This shaft joins a small gearmotor to a finger that pushes totes. Distances run along the axis from the motor's face.

The motor's 4 mm output ends at 12, with a flat from 4 to 12. A mounting plate fills 0 to 3. Beyond it, a block has a 16 mm bore, with a bronze bush of 12 mm bore from 12.9 to 32.9. Up to 10, the block also has a V-shaped notch, in which a 3 mm pin at 7.5 can swing through 90° and stop the finger at both ends.

The finger fills 33 to 43, has a square hole of 10.06 mm, and is held by a cap with an M3 screw. It must keep about 0.1 mm of play under that cap.

The tote pushes the finger away from the motor with 100 N, up to 112 mm off the axis. The motor must see only torque: 0.5 N m, 1 at peak. Make 1,200 a year.

The push is small, but it acts 112 mm off the axis, so the shaft has to take 11.2 N m of bending. The squared end has about 147 mm³, which gives 76 MPa. I turn it from quenched and tempered 42CrMo4, which also resists wear in the bush.

A collar of 15.5 mm sits behind the bush and carries the outward push. The set screw ties the shaft to the motor's output, so a collar that ended only 0.1 mm short of the bush would leave the 100 N to the gearbox until the output had moved that far. The shoulder therefore lies at 12.9, against the bush. The shaft is fixed before the block goes on, 0.3 mm off the plate and with the output pushed in, so that the collar meets the bush before the output's end play is used up. The collar also has enough metal for the 4 mm motor bore, the pin's hole and, opposite, an M3 set screw that bears on the motor's flat. At 1 N m the pin takes about 125 N at the edge of the bore.

The journal is 11.97 mm. Its end is milled to a 10 mm square that begins 0.8 mm inside the bush, so the finger can sit right against the bush's end. The shaft ends at 43.1: the cap tightens on the shaft and leaves the finger its 0.1 mm.

CAD program (CadQuery, mm):

```python
"""Finger shaft. The stop pin stands toward +x, the set screw opposite, and the square lies on the diagonal."""

import cadquery as cq

PITCH = {2: 0.4, 3: 0.5, 4: 0.7, 5: 0.8, 6: 1, 8: 1.25, 10: 1.5}
SLIP = 0.03
SNUG = 0.02
FINGER_T = 6
FINGER_PLATE_T = 3
FINGER_BUSH = (12, 16, 20)
FINGER_SQUARE = 10
FINGER_BUSH_AT, FINGER_AT, FINGER_SET_AT = 12.9, 37, 7.5  # along the shaft from the gearmotor's face
FINGER_SWING = 90
STOP_PIN = (3, 8)
FINGER_BOSS_T = 4
FINGER_END = FINGER_AT + FINGER_T + 0.1  # the cap is screwed tight on the shaft, and leaves the finger this play


def turned(profile):
    """A half section of (radius, z) points, revolved about z."""
    return cq.Workplane("XZ").polyline(profile).close().revolve(360, (0, 0), (0, 1))


def drill(z, way, d, depth):
    """A blind hole on the axis, from z up (way 1) or down (way -1); it ends in the drill's cone."""
    return turned([(0, z), (d / 2, z), (d / 2, z + way * depth), (0, z + way * (depth + 0.3 * d))])


collar, r, start, shoulder, end = FINGER_BUSH[1] / 2 - 0.25, (FINGER_BUSH[0] - SLIP) / 2, FINGER_PLATE_T + 0.3, FINGER_BUSH_AT, FINGER_END  # the shoulder bears on the bush
shaft = turned([(0, start), (collar, start), (collar, shoulder), (r, shoulder), (r, end), (0, end)])
shaft = shaft.cut(drill(start, 1, 4, 10))

# stop pin and set screw
across = cq.Workplane("YZ", origin=(0, 0, FINGER_SET_AT))
shaft = shaft.cut(across.circle((STOP_PIN[0] - SNUG) / 2).extrude(collar))
shaft = shaft.cut(across.circle(3 / 2).extrude(-collar))

# tapped hole, drilled two pitches deeper than the thread
top = cq.Workplane("XY", origin=(0, 0, end))
shaft = shaft.cut(drill(end, -1, 3 - PITCH[3], 9 + 2 * PITCH[3]))
shaft = shaft.cut(top.circle(3 / 2).extrude(-9))

# the square begins inside the bush
shaft = shaft.cut(
    top.transformed(rotate=(0, 0, FINGER_SWING / 2))
    .circle(2 * r)
    .rect(FINGER_SQUARE, FINGER_SQUARE)
    .extrude(-FINGER_T - FINGER_BOSS_T - 1)
)

result = shaft
```
